After an end stop has been adjusted, this nut locks it. The stop is a steel sleeve threaded M14 × 1 that comes out of a flat face of anodised aluminium 6061; the hole in that face is 14 mm across. A second sleeve with its own nut stands parallel, 22 mm away, and both nuts must turn freely past each other. When a sleeve is screwed right in, only 4.8 mm of it stands out of the face. The nut has to pull about 4 kN, so that reversing blows of 425 N don't loosen the setting, and users tighten it with an ordinary open spanner. 400 a year, indoors.

A usual M14 nut is 21 or 22 mm across flats, so its corners reach at least 23 mm and two would collide at 22 mm spacing. I take 17 mm across flats: 19.6 mm over the corners, which leaves 2.4 mm between the nuts in any position.

The height is 4 mm, to fit the 4.8 mm of sleeve that remains at full adjustment. With a 1 mm pitch that gives four turns.

Free-cutting steel on hexagon bar suits it: turn, tap and part off, then zinc plate. Both ends have 30° chamfers, so either face can go against the aluminium. The flat ring that bears is 16.6 mm outside and 14 mm inside, about 62 mm². At 4 kN it presses with 64 MPa, which 6061-T6 carries without denting.

The part in CadQuery (millimetres):

```python
"""Sleeve nut."""

import math
import cadquery as cq

SLEEVE_D = 14
SLEEVE_NUT_AF = 17
SLEEVE_NUT_H = 4


def nut_chamfer(af):
    """Radius of the corners, and the height of their 30 degree chamfer."""
    corner = af / 2 / math.cos(math.radians(30))
    return corner, (corner - af / 2 + 0.2) * math.tan(math.radians(30))


size = SLEEVE_D
af = SLEEVE_NUT_AF
height = SLEEVE_NUT_H

corner, drop = nut_chamfer(af)
envelope = (
    cq.Workplane("XZ")
    .polyline([(size / 2, 0), (af / 2 - 0.2, 0), (corner, drop), (corner + 1, height / 2), (corner, height - drop),
               (af / 2 - 0.2, height), (size / 2, height)])
    .close()
    .revolve(360, (0, 0, 0), (0, 1, 0))
)
nut = cq.Workplane("XY").polygon(6, 2 * corner).extrude(height).intersect(envelope)

result = nut
```
